Two fans blow cooling air into the electronics bay of a laser imager, and room light comes in with it. Above the bay lies a dark scan chamber. This part keeps that light from shining forward or up, and lets the air through.
- Datum: the floor's top face, the rear wall's inner face and the midline between the fans.
- Fans: 80 mm square, 25 mm deep, on the rear wall, centres 50 mm either side of the midline and 55.5 mm up.
- Air: about 64 m³/h for both.
- The floor has two 4.5 mm holes, 85 mm either side of the midline and 75.5 mm from the rear wall, reached from below.
- The rear cover's edge hangs down to 103 mm above the floor.
- Cables cross the floor 103 mm from the rear wall; stay 10 mm clear.
- Dry air, 15 to 37 °C. 250 a year.

Light travels straight and air can turn, so the baffle is a wall and a roof with open ends. It is one strip of 1.5 mm steel, 210 mm wide, laser-cut, bent twice and powder coated black to swallow what light it catches.

The wall stands 37.7 mm in front of the fans and reaches 15 mm past them at each side. Between fans and wall each open end measures 37.7 x 98.7 mm. The two together pass 64 m³/h at 0.0178/0.00745 = 2.4 m/s.

The roof clears the fans by 3 mm and the rear cover's edge by 3 mm. It stops 1 mm short of the rear wall, which leaves only a slit there.

The foot turns forward, away from the fans, and ends 83.5 mm from the rear wall, clear of the cables. Its two 5.4 mm holes take pressed-in M4 nuts, so the screws go in from under the floor.

The model, in CadQuery:

```python
"""Fan baffle, drawn where it stands in the imager: the floor's top face is at z = 16.5,
the rear wall's inner face at y = 673.5 and the midline between the fans at x = 10."""

import cadquery as cq

DEPTH = 675
BOTTOM = 15
TRAY_T = 1.5
FLOOR, REAR = BOTTOM + TRAY_T, DEPTH - TRAY_T
CLINCH_D = 5.4
BAFFLE_X, BAFFLE_Y, BAFFLE_TOP, BAFFLE_FOOT = (-95, 115), 610, 116, 20
BAFFLE_MIDDLE = sum(BAFFLE_X) / 2
BAFFLE_SCREWS = [(BAFFLE_MIDDLE + x, BAFFLE_Y - 12) for x in (-85, 85)]

# The sheet's faces, half a thickness either side of its middle line
front, back = BAFFLE_Y - TRAY_T / 2, BAFFLE_Y + TRAY_T / 2
under, top = BAFFLE_TOP - TRAY_T / 2, BAFFLE_TOP + TRAY_T / 2


def corners(*points):
    """Selects the bend edges through the given (y, z) points."""
    first, second = [cq.selectors.NearestToPointSelector((BAFFLE_MIDDLE, y, z)) for y, z in points]
    return first + second


baffle = (
    cq.Workplane("YZ", origin=(BAFFLE_X[0], 0, 0))
    .polyline([
        (BAFFLE_Y - BAFFLE_FOOT, FLOOR),
        (back, FLOOR),
        (back, under),
        (REAR - 1, under),
        (REAR - 1, top),
        (front, top),
        (front, FLOOR + TRAY_T),
        (BAFFLE_Y - BAFFLE_FOOT, FLOOR + TRAY_T),
    ])
    .close()
    .extrude(BAFFLE_X[1] - BAFFLE_X[0])
    # inside and outside of the two bends
    .edges(corners((front, FLOOR + TRAY_T), (back, under)))
    .fillet(TRAY_T)
    .edges(corners((back, FLOOR), (front, top)))
    .fillet(2 * TRAY_T)
)

holes = (
    cq.Workplane("XY", origin=(0, 0, FLOOR))
    .pushPoints(BAFFLE_SCREWS)
    .circle(CLINCH_D / 2)
    .extrude(TRAY_T)
)

result = baffle.cut(holes)
```
